Needed: a plate that carries the nose motor of a survey drone on its plywood firewall, 300 a year. Everything is measured in mm from the motor's axis.

- Motor: flat base, can 50 in diameter, four M4 threads 4.5 deep on a 30 circle, on the diagonals.
- Firewall: four 3.4 holes at ±21, ±21, on the same diagonals, a 40 opening in the middle, and three slots of 24 × 10 for the leads and the air, centred 22 from the axis at both sides and below, with their length square to the radius. The plate lies flat on the firewall, and the motor's screws are driven through the opening from behind.
- Three motor leads, 4 in diameter, pass the plate at 21 to one side, at heights -5, 0 and 5.
- Cooling air has to get past the plate.
- Loads: 57 N of pull along the axis and 1.9 N·m of torque, with the motor's heat.

Both bolt patterns lie on the same diagonals, so the plate becomes a cross. The space between its arms is left for the leads and the air.

I cut it by laser from 4 mm aluminium 6061-T6, which also stands the motor's heat. The arms are 11 mm wide. Each carries a quarter of the pull over 14.7 mm between its two screws: 14.3 N × 14.7 mm/29.3 mm³ = 7 MPa. Round the motor's holes the arms widen to 17 mm, which still leaves the leads about 1 mm.

The motor's holes are countersunk to 9 mm from behind, so the heads lie flush. They end 15 + 4.5 = 19.5 mm from the axis, inside the firewall's 40 opening, so the plate would sit flat on the firewall even with raised heads. An M4 × 8 screw then has 4 mm of thread in the motor's base. The outer holes lie 29.7 mm from the axis, which leaves room for M3 nuts beside the can. A 10 mm hole pierces the centre.

The model, in build123d:

```python
"""Cross mount. The face at z = 0 lies on the firewall, and the motor sits on the face at z = 4."""

import math
from build123d import *

M3_CLEAR = 3.4
M4_CLEAR = 4.5
CRUISE_MOTOR = (50, 52, 6, 12, 13, 5, 30, 4)
CROSS_T = 4
CROSS_BOLT = 21
CROSS_SINK = 9

with BuildPart() as cross:
    with BuildSketch():
        for angle in (45, -45):
            SlotCenterToCenter(2 * math.hypot(CROSS_BOLT, CROSS_BOLT), 11, rotation=angle)
            SlotCenterToCenter(CRUISE_MOTOR[6], 17, rotation=angle)
        Circle(5, mode=Mode.SUBTRACT)
        with GridLocations(2 * CROSS_BOLT, 2 * CROSS_BOLT, 2, 2):
            Circle(M3_CLEAR / 2, mode=Mode.SUBTRACT)
    extrude(amount=CROSS_T)
    with Locations(Rot(180, 0, 0)):
        with PolarLocations(CRUISE_MOTOR[6] / 2, 4, 45):
            CounterSinkHole(M4_CLEAR / 2, CROSS_SINK / 2, counter_sink_angle=90)

result = cross.part
```
